- This part makes a drone's folding arm snap to its stop at both ends of a 110° swing. It turns with the arm and slides along the hinge axis.
- Below it, fixed: a ring with two opposite lobes, 1.3 mm high, between 4.5 and 7.8 mm diameter. A round wall of 7.8 mm bore encloses them and stands 1.45 mm above their base. Crowns are 43° wide, with flanks of 24° on either side. At the stops the lobes stand 55° from the arm's line.
- Around it, in the arm: a bore of 8.4 mm with six slots at 60°, 9.2 mm across. The pair in line with the arm is 3.1 mm wide, the others 2.0 mm.
- Through it: a 3.97 mm pin.
- Above it: a spring, 8 mm outside and 5.2 mm inside, pressing with about 90 N at the stops and 130 N between them.
- The rotor's reaction tries to fold the arm with 0.15 N m.
- Greased for life; 40,000 a year.

To hold an arm against 0.15 N m without a latch, the cam must still be pushing when the arm reaches its stop. I give it two lobes like those it runs on: 1.3 mm high, 43° crowns and 24° flanks. They are 7.6 mm across, so that they pass inside the wall. At 55° the flanks meet halfway up, so the spring keeps pressing the arm on its stop. The flank rises 1.3 mm in 0.419 rad, or 3.1 mm per radian, and 90 N × 3.1 mm is 0.28 N m before friction.

Steel flanks slide under up to 130 N, so the part is stainless 420, hardened. Lobes and splines come straight from metal injection moulding, without machining.

The body is 2.2 mm thick, with a 4.12 mm bore that clears the pin. Its splines are 0.12 mm narrower than their slots. The wide pair sets the angle; half a turn makes no difference, as the lobes repeat. One wide spline has a flat for the mould's gate, so that the stub stays clear of the slot.

The part in FreeCAD (millimetres):

```python
"""Sliding cam."""

import math
import FreeCAD as App
import Part
from FreeCAD import Vector

FOLD = 110
WEB = (12.2, 13.4)
BORE_D = 8.4
MOUTH_D = 9.4
SPLINES = (3.1, 2, 2)
PIN_D = 4
PLATE_TOP = -0.15
CAM_D, CAM_RISE, CAM_TOP, CAM_FLANK, CAM_BODY, CAM_GATE_FLAT = 7.6, 1.3, 21.5, 24, 2.2, 4.35
CAM_LIFT = CAM_RISE * (1 - (FOLD / 2 - 2 * CAM_TOP) / CAM_FLANK)  # at either stop the cam stands halfway, 12 degrees, up its flank
FOLLOWER_FACE = PLATE_TOP + CAM_LIFT + CAM_RISE

ORIGIN = Vector(0, 0, 0)
Z_AXIS = Vector(0, 0, 1)


def polar(r, degrees):
    return r * math.cos(math.radians(degrees)), r * math.sin(math.radians(degrees))


def block(x0, x1, y0, y1, z0, z1):
    return Part.makeBox(x1 - x0, y1 - y0, z1 - z0, Vector(x0, y0, z0))


def post(d, start, end):
    """A round boss or hole of diameter d."""
    return Part.makeCylinder(d / 2, end - start, Vector(0, 0, start))


def sector(r, half, z):
    centre = Vector(0, 0, z)
    first, middle, last = (Vector(*polar(r, a), z) for a in (-half, 0, half))
    return Part.Wire([
        Part.LineSegment(centre, first).toShape(),
        Part.Arc(first, middle, last).toShape(),
        Part.LineSegment(last, centre).toShape(),
    ])


def cam_lobes(face, way, outside=CAM_D):
    """Two lobes with helical flanks on an annular face."""
    lobe = Part.makeLoft([sector(9, CAM_TOP + CAM_FLANK, face), sector(9, CAM_TOP, face + way * CAM_RISE)], True, True)
    ring = post(outside, face - 2, face + 2).cut(post(PIN_D + 0.5, face - 3, face + 3))
    # the seams of the ring lie between the lobes
    lobe = lobe.common(ring.rotated(ORIGIN, Z_AXIS, 90))
    return [lobe, lobe.rotated(ORIGIN, Z_AXIS, 180)]


def splined(root_d, tip_d, start, end, play=0.0):
    keys = []
    for k, wide in enumerate(SPLINES):
        x, y = (tip_d + 1) / 2, (wide - play) / 2
        keys.append(block(-x, x, -y, y, start, end).rotated(ORIGIN, Z_AXIS, 180 * k / len(SPLINES)))
    # the seam of the tip cylinder lies between two splines
    tip = post(tip_d, start, end).rotated(ORIGIN, Z_AXIS, 90)
    teeth = keys[0].multiFuse(keys[1:]).common(tip)
    return teeth.fuse(post(root_d, start, end)).removeSplitter()


CAM_TIP_D = MOUTH_D - 0.3

cam = splined(BORE_D - 0.2, CAM_TIP_D, FOLLOWER_FACE, FOLLOWER_FACE + CAM_BODY, 0.12)
cam = cam.cut(post(PIN_D + 0.12, 0, WEB[0]))
cam = cam.cut(block(CAM_GATE_FLAT, CAM_TIP_D, -2, 2, 0, WEB[0]))
cam = cam.multiFuse(cam_lobes(FOLLOWER_FACE, -1)).removeSplitter()

result = cam
Part.show(result)
```
